Guide rails along both sides of a bottle table keep the outer rows in line. Each rail hangs on two round rods, and each rod needs an upright that holds it and lets a fitter set it in or out.

- Datum: the floor, and the table's upright side face.
- Table side: M8 threads at 770 and 920 mm, one above the other.
- Rod: 12 mm diameter, square to the table side, axis at 1095 mm. It must lock with a common key or spanner.
- One upright also carries an M12 × 1 photocell, parallel to the rod at 1140 mm. All uprights should be alike.
- A 25 × 40 mm tube joins neighbouring uprights on their outer faces, centred at 825 mm.
- Load: 300 N outward on the rod, if someone leans on the rail.

Solid 25 mm square bar gives enough depth for every thread, so no nuts or brackets are needed. It is S235, sawn to 535 mm and drilled.

The bar starts at 745 mm, 25 mm below the lower screw. Two 9 mm holes take M8 screws into the table side. The rod slides in a 13 mm hole. An M6 screw from the side presses it against the far wall of that hole; 6 mm of metal remains beside the hole, so the thread is one diameter long. The photocell screws into an M12 × 1 thread 45 mm higher. Every post has this thread, so only one kind is made. The bar runs on to 1280 mm.

The weakest section is at the upper fixing screw, where the hole leaves 16 mm of width. There, 300 N × 175 mm / 1667 mm³ = 32 MPa.

The part in CadQuery (millimetres):

```python
"""Side post. z = 0 is its foot, 745 mm above the floor; y runs square to the table side, from the middle of the bar, 12.5 mm off that face."""

import cadquery as cq

CLEAR = {4: 4.5, 5: 5.5, 6: 6.6, 8: 9, 10: 11, 12: 13.5, 14: 15.5, 16: 17.5, 20: 22}  # ISO 273 medium

SIDE_POST = (25, 25)
SIDE_POST_Z = (745, 1280)
WEB_SCREW_Z = (770, 920)
SIDE_RAIL_Z = 1095
SIDE_ROD = 12
PHOTOCELL_Z = 1140
SIDE_ROD_PLAY = 0.5

foot = SIDE_POST_Z[0]
upright = (
    cq.Workplane("XY")
    .box(*SIDE_POST, SIDE_POST_Z[1] - foot, centered=(True, True, False))
    .faces("<Y").workplane(origin=(0, 0, 0))
    .pushPoints([(0, z - foot) for z in WEB_SCREW_Z])
    .hole(CLEAR[8])
    .faces("<Y").workplane(origin=(0, 0, 0))
    .pushPoints([(0, SIDE_RAIL_Z - foot)])
    .hole(SIDE_ROD + 2 * SIDE_ROD_PLAY)
    .faces("<X").workplane(origin=(0, 0, 0))
    .pushPoints([(0, SIDE_RAIL_Z - foot)])
    .hole(6, SIDE_POST[0] / 2)
    .faces("<Y").workplane(origin=(0, 0, 0))
    .pushPoints([(0, PHOTOCELL_Z - foot)])
    .hole(12)
)

result = upright
```
